- Removable front of a robot's cabinet: it gives access to the boards and carries forward-looking sensors.
- Datum: the opening's lower edge on the centre line.
- Opening: 367 high, across a front face 300 wide and 99 round each 45 degree corner face, corner radius 18. A lip seal lies behind its rim.
- Fixing points: M3 threads behind the corner faces, 82 from the front edges, 19 and 348 up.
- Two distance sensors, one on each corner face, 41 from the front edge and 317 up: paired 15.4 mm eyes 24 apart side by side, M3 fixings 56 apart.
- Two sensor pockets join on behind the front face. Their mouths are 88 × 52 with the top at 336, and 48 × 34 with the top at 180.
- Wiped with disinfectant, handled bare-handed.
- One per robot, 300 a year.

The hatch continues the cabinet's surface, so it is one sheet with two 45 degree bends. These also stiffen it: 1.2 mm DC01 is enough without a frame, and the piece weighs about 1.6 kg.

It stands 1 mm inside the opening all round, with corner radii of 17 to keep the gap even. Four 3.4 holes meet the M3 threads on the corner faces, and the front stays free of screws.

The distance sensors sit behind 16 mm holes on flush clinch studs. Two plain windows open into the pockets, which are separate folded pieces; bending them out of this sheet would leave gaps round their sides.

At about 496 × 365 flat, the blank's edges are brushed round by hand before folding, since people lift it off bare-handed. White powder coat goes on after studs and pockets are in.

CAD program (build123d, mm):

```python
"""Hatch. x points forward and z up; the origin lies level with the opening's lower edge, 250 behind the front face. Heights in the constants count from the floor, 437 below that edge."""

import math
from build123d import *

HALF, FRONT_CHAMFER, REAR_CHAMFER = 250, 100, 50
PANEL_T = 1.2
BEND_R = 2
CLEAR = {3: 3.4, 4: 4.5, 5: 5.5, 6: 6.6, 10: 11}  # ISO 273 clearance holes
SEAM_REAR = -188
SONAR_PITCH = 24
SONAR_D = 16
SONAR_EARS = 56
BAY_X = -28
SEAM_FRONT = 2 * BAY_X - SEAM_REAR
HATCH_Z, HATCH_H, HATCH_WRAP, HATCH_R, HATCH_GAP = 437, 367, 99, 18, 1
HATCH_SCREW_AT, HATCH_SCREW_Z = 82, (456, 785)
CAMERA_POCKET, SONAR_POCKET, POCKET_TILT = (88, 52, 773), (48, 34, 617), 30  # width, height and upper edge of the V pockets, from which the two sensors look down
POCKET_LAND = (21, 14)
UP = (0, 0, 1)
AHEAD = (1, 0, 0)
SIDES = (-1, 1)  # right, left
CUT = Mode.SUBTRACT


def tan(degrees):
    return math.tan(math.radians(degrees))


def facing(point, way):
    """A place whose z points that way; on an upright face its y points up."""
    way = Vector(way).normalized()
    return Location(Plane(point, x_dir=AHEAD if abs(way.Z) > 0.99 else Vector(UP).cross(way), z_dir=way))


def grid(width, height):
    return sorted({(i * width / 2, j * height / 2) for i in SIDES for j in SIDES})


def spread(places, points, z=0, flip=False):
    """The same points on each of the places."""
    return [place * Pos(x, y, z) * Rot(180 * flip, 0, 0) for place in places for x, y in points]


def plan(grow=0):
    """The eight corners of the body, from the rear end of the right flank forward and round."""
    h, front, rear = HALF + grow, *(c + grow * (2 - math.sqrt(2)) for c in (FRONT_CHAMFER, REAR_CHAMFER))
    return [(rear - h, -h), (h - front, -h), (h, front - h), (h, h - front), (h - front, h), (rear - h, h), (-h, h - rear), (-h, rear - h)]


def on_chamfer(side, along, z):
    """A place on a front chamfer, measured from its edge with the front face."""
    run = along / math.sqrt(2)
    return facing((HALF - run, side * (HALF - FRONT_CHAMFER + run), z), (1, side, 0))


def pocket_wall(pocket, down=0):
    """A place on the leaning wall of a pocket in the hatch, so far down from where it meets the hatch's back."""
    return facing((HALF - PANEL_T, 0, pocket[2]), (1, 0, -tan(POCKET_TILT))) * Pos(0, -down, 0)


HATCH_SONARS = [*(on_chamfer(s, 41, 754) for s in SIDES), pocket_wall(SONAR_POCKET, POCKET_LAND[1])]
HATCH_SCREWS = [on_chamfer(s, HATCH_SCREW_AT, z) for s in SIDES for z in HATCH_SCREW_Z]


def holes(places, d, datum=Location(), deep=6):
    """Holes at places of the product, in a piece that stands at datum."""
    with Locations(*[datum.inverse() * (p if isinstance(p, Location) else Pos(*p, datum.position.Z)) for p in places]):
        Cylinder(d / 2, 2 * deep, mode=CUT)


def window(place, width, height, radius, deep=6, mode=CUT):
    with BuildSketch(Plane(place)) as outline:
        RectangleRounded(width, height, radius)
    extrude(outline.sketch, deep, both=True, mode=mode)


def beside(points, gap):
    """The line that runs at gap to the left of the points."""
    points = [Vector(p) for p in points]
    normals = [Vector(UP).cross((b - a).normalized()) for a, b in zip(points, points[1:])]
    return [p + (m + n) * (gap / (1 + m.dot(n))) for p, m, n in zip(points, [normals[0], *normals], [*normals, normals[-1]])]


def folded(points, t, plane, amount, r=BEND_R, both=False, mode=Mode.ADD):
    """A strip of sheet to the left of the points, bent at each of them with the inside radius r."""
    near, far = beside(points, 0), beside(points, t)
    with BuildSketch(plane) as section:
        Polygon(*near, *far[::-1], align=None)
        for k in range(1, len(near) - 1):
            turns_left = (near[k] - near[k - 1]).cross(near[k + 1] - near[k]).Z > 0
            inside, outside = (far[k], near[k]) if turns_left else (near[k], far[k])
            fillet(section.vertices().sort_by_distance(inside)[0], r)
            fillet(section.vertices().sort_by_distance(outside)[0], r + t)
    return extrude(section.sketch, amount, dir=plane.z_dir, both=both, mode=mode)


def sonar_holes(places, datum):
    holes(spread(places, grid(SONAR_PITCH, 0)), SONAR_D, datum)
    holes(spread(places, grid(SONAR_EARS, 0)), 3, datum)  # flush clinch studs


def hatch_outline(gap, datum, mode, deep=4):
    """The hatch as it wraps the front and both chamfers, cut square to each of the three."""
    z, height = HATCH_Z + HATCH_H / 2, HATCH_H - 2 * gap
    with BuildPart(mode=Mode.PRIVATE) as cutter:
        window(datum.inverse() * facing((HALF, 0, z), AHEAD), 2 * (HALF - FRONT_CHAMFER) + 2 * HATCH_R, height, 1, deep, Mode.ADD)
        for side in SIDES:
            window(datum.inverse() * on_chamfer(side, HATCH_WRAP / 2 - HATCH_R, z), HATCH_WRAP + 2 * HATCH_R - 2 * gap, height, HATCH_R - gap, deep, Mode.ADD)
    add(cutter.part, mode=mode)


def front_line():
    return [(SEAM_FRONT, -HALF), *plan()[1:5], (SEAM_FRONT, HALF)]


datum = Pos(0, 0, HATCH_Z)
with BuildPart() as hatch:
    folded(front_line(), PANEL_T, Plane.XY, HATCH_H)
    hatch_outline(HATCH_GAP, datum, Mode.INTERSECT)
    sonar_holes(HATCH_SONARS[:2], datum)
    for width, height, top in (CAMERA_POCKET, SONAR_POCKET):
        window(datum.inverse() * facing((HALF, 0, top - height / 2), AHEAD), width, height, 1)
    holes(HATCH_SCREWS, CLEAR[3], datum)

result = hatch.part
```
